To open a cold chamber, a gloved operator slides a flat glass window 175 mm rearward, against up to 14 N, and now and then lifts the 1 kg pane out by its front edge. The piece to hold sits on top of the glass, which is 410 mm wide. The window moves in a hood opening 416 mm wide and 212 mm deep, whose front edge lies 1 mm ahead of the shut glass, so this piece must end within 36 mm of the glass's front edge to stay clear of the hood when open. It is wiped with 70% ethanol, and 200 are needed a year.

Glass shouldn't be drilled for this, so the grip is bonded on and needs a broad foot: a 3 mm plate, 22 mm deep, tapering from 160 to 136 mm wide. Some 3,200 mm² of adhesive carries 14 N with almost no stress.

On it stands a rib 120 mm long, 8 mm thick and 10 mm high, wide enough for a gloved hand. It sits toward the rear of the foot, leaving 12 mm of flat in front for the fingertips that push. Set 2 mm behind the glass's edge, the grip ends at 24 mm, inside the 36 mm allowed.

I mill it from black ABS. At 200 a year that saves a mould, and the shape needs only an outline and one step, with 3 mm corner radii on the rib.

CAD program (CadQuery, mm):

```python
"""Window grip."""

import cadquery as cq

plate = (
    cq.Workplane("XY")
    .polyline([(-80, 0), (80, 0), (68, 22), (-68, 22)])
    .close()
    .extrude(3)
    .edges("|Z")
    .fillet(2)
)

block = (
    cq.Workplane("XY", origin=(0, 16, 3))
    .rect(120, 8)
    .extrude(10)
    .edges("|Z")
    .fillet(3)
)

result = plate.union(block)
```
